This is the body of a rack's left bar support. Datum: its load pin's axis. It hangs on a slotted post, 112 mm deep, that reaches 42.5 mm to either side of the pin. The support is drawn off toward the rack's middle, the right. Plastic liners, 5 mm thick, run on the post's front, rear and right faces with 1 mm of play; their M6 x 10 screws need threads here. Welded to the front are the 25 mm load pin, a 24 mm guide pin 150 mm higher, and a seat at 35 mm; at the rear, a 25 mm handle rod at 205 mm. A 205 mm tall pad, centred at 157 mm, covers the front; its three M6 x 10 screws sit at its centre and 90 mm above and below, and the middle one goes into a thread in the guide pin. The bar brings 1.5 kN, up to 67 mm ahead of the front face. The bar's collar is 71 mm to the left. Yearly need: 500.

The body must embrace three sides of the post and leave the left open, so it is a U folded from one sheet. Inside it is 112 + 2 x (5 + 1) = 124 mm deep. The legs reach 44 mm to the left of the pin, just past the post and well short of the collar.

The bar tips the body forward with 1.5 kN x 82 mm = 123 Nm. A low liner in front and a tall one high at the rear, 90 mm apart between centres, carry this as about 1.4 kN each. That bends the 90 mm strip of 6 mm leg behind the front liner to some 130 MPa, so S235 is enough, and 6 mm gives the M6 screws nearly six pitches of thread.

It runs from 20 mm below the pin to 265 mm above, which covers the pad and the handle. The sheet is laser-cut and folded at 7.5 mm inside radius, then drilled and tapped. Rod holes are 0.4 mm over size to locate the rods for welding.

CAD program (FreeCAD, mm):

```python
"""Left hook carriage.

The origin is level with the load pin's axis and 5 mm to the left of it, midway between the legs; x points right, y to the rear, z up.
"""

import FreeCAD as App
import Part
from FreeCAD import Vector

FRONT, REAR = -1, 1
TUBE = 75
SHEET = 6
BEND_R = 7.5
ROD = 25
CUT_GAP = 0.4
CORNER_R = 8
M6 = 6
PIN_D = 25
PIN_X = -5
SLOT_PITCH = 75
SPACER_OUT = 12.5
CHANNEL_W, CHANNEL_WEB = TUBE + 2 * (SPACER_OUT + SHEET), -47.5
PAD_T = 5
PADS = {
    "Back pad": (205, 68, [(-90, 0), (0, 0), (90, 0)]),
    "Liner": (90, 68, [(-30, 0), (30, 0)]),
    "Long liner": (170, 68, [(-60, 0), (60, 0)]),
}
LINER_PLAY = 1  # a side
INSIDE_W, INSIDE_WEB, CARRIAGE_EDGE = CHANNEL_W + 2 * (LINER_PLAY + PAD_T), CHANNEL_WEB - LINER_PLAY - PAD_T, 39
HOOK_T = SHEET
WEB_LINER_IN = 40
HOOK_CARRIAGE = (-20, 265)
BACK_PAD_Z = 157
HOOK_HANDLE_Z = 205
GUIDE_D, GUIDE_Z = 24, 2 * SLOT_PITCH  # a second pin, clear of its pocket's floor, keeps the hook plumb
HOOK_HOLES = [(FRONT, 0, PIN_D), (FRONT, GUIDE_Z, GUIDE_D), (REAR, HOOK_HANDLE_Z, ROD)]  # leg, height, and the rod that is welded in
HOOK_LINERS = [(REAR, 35, "Liner"), (REAR, 175, "Long liner"), (FRONT, 85, "Liner")]


def edges_at(shape, x, direction):
    """Straight edges that lie at x and run along the direction."""
    return [
        e for e in shape.Edges
        if abs(e.CenterOfMass.x - x) < 1e-5 and abs(e.tangentAt(e.FirstParameter).dot(direction)) > 0.999
    ]


def u_block(web, edge, width, ends, radius):
    """Block from the web to the edge, rounded along the web's two corners."""
    block = Part.makeBox(edge - web, width, ends[1] - ends[0], Vector(web, -width / 2, ends[0]))
    return block.makeFillet(radius, edges_at(block, web, Vector(0, 0, 1)))


def u_section(web, edge, width, ends, thickness):
    """Bent sheet that wraps the upright and is open toward +x."""
    outside = u_block(web, edge, width, ends, BEND_R + thickness)
    inside = u_block(web + thickness, edge, width - 2 * thickness, ends, BEND_R)
    return outside.cut(inside)


def leg_holes(leg, heights, d):
    """Cutters through one leg, on the pin's line."""
    return [
        Part.makeCylinder(d / 2, HOOK_T, Vector(PIN_X, leg * INSIDE_W / 2, z), Vector(0, leg, 0))
        for z in heights
    ]


def make_right_hook_carriage():
    part = u_section(INSIDE_WEB - HOOK_T, CARRIAGE_EDGE, INSIDE_W + 2 * HOOK_T, HOOK_CARRIAGE, HOOK_T)
    part = part.makeFillet(CORNER_R, edges_at(part, CARRIAGE_EDGE, Vector(0, 1, 0)))
    for leg, z, d in HOOK_HOLES:
        part = part.cut(leg_holes(leg, [z], d + CUT_GAP))

    # Screw holes of the pads on the legs
    for leg, z, kind in HOOK_LINERS + [(FRONT, BACK_PAD_Z, "Back pad")]:
        part = part.cut(leg_holes(leg, [z + x for x, _ in PADS[kind][2]], M6))

    # Screw holes of the liners on the web
    web_liners = (HOOK_CARRIAGE[0] + WEB_LINER_IN, HOOK_CARRIAGE[1] - WEB_LINER_IN)
    web_holes = [
        Part.makeCylinder(M6 / 2, HOOK_T, Vector(INSIDE_WEB, x, z), Vector(-1, 0, 0))
        for z in web_liners
        for x, _ in PADS["Liner"][2]
    ]
    return part.cut(web_holes)


result = make_right_hook_carriage().mirror(Vector(0, 0, 0), Vector(1, 0, 0))
Part.show(result)
```
